Design the long side member of a plasma table's bed. Loose slats lie on it and carry the plate.

- Legs stand at both ends, with their end flanges 1,674 mm apart inside. The member lies against the inner faces of their side flanges.
- M6 bolts at 670, 739 and 808 mm either side of the middle, all on one level.
- The bed's end members, whose tops are 25 mm above the bolts, run in under this one from both ends and start 12 mm from the legs' inner faces.
- Load: 670 N spread over the middle 1,200 mm, when the slats rest on the two side members only.
- Hot drops, dust and damp.
- Two per table, 40 a year.

The slats need a ledge and the legs need an upright face to bolt to. A rolled angle gives both, so I take 50 x 50 x 4 in S235, sawn to 1,664 mm, drilled, and painted against the damp, with the bolt seats masked bare for earthing.

Between the inner bolts the span is 1,340 mm. Treated as simply supported, 670 N gives 124 N m. Nothing holds the angle sideways there, so it bends about its slanting principal axes, with 14.2 and 3.7 cm⁴: about 60 MPa at the lower toe, with 1.9 mm of sag and 1.1 mm sideways. S235 yields at 235 MPa, and loose slats put up with the sag.

The bolt holes, 6.6 mm, lie 29 mm below the top. That puts the underside of the 4 mm ledge exactly 25 mm above the bolts, on the tops of the end members, so the corners lap without notches. The rolled root radius of 7 mm ends 11 mm from the leg, 1 mm short of where the end members begin. The length leaves 5 mm to each leg flange.

The model, in CadQuery:

```python
"""Bed side angle."""

import cadquery as cq

LENGTH = 1680
ANGLE, ANGLE_T = 50, 4  # bed members and braces, EN 10056-1
SIDE_INSET = 8
BED_BOLTS = (32, 101, 170)
END_DROP = ANGLE / 2  # from an angle's top to its bolts; the side angles lap over the end angles
SIDE_DROP = END_DROP + ANGLE_T
CLEAR = {3: 3.4, 4: 4.5, 5: 5.5, 6: 6.6}
ANGLE_L = LENGTH - 2 * SIDE_INSET

# The rolled root fillet is left out, and nothing stands in its room
bar = (
    cq.Workplane("YZ")
    .polyline([(0, 0), (0, -ANGLE), (ANGLE_T, -ANGLE), (ANGLE_T, -ANGLE_T), (ANGLE, -ANGLE_T), (ANGLE, 0)])
    .close()
    .extrude(ANGLE_L / 2, both=True)
)

holes = (
    cq.Workplane("XZ")
    .pushPoints([(s * (LENGTH / 2 - u), -SIDE_DROP) for s in (-1, 1) for u in BED_BOLTS])
    .circle(CLEAR[6] / 2)
    .extrude(-ANGLE_T)
)

result = bar.cut(holes)
```
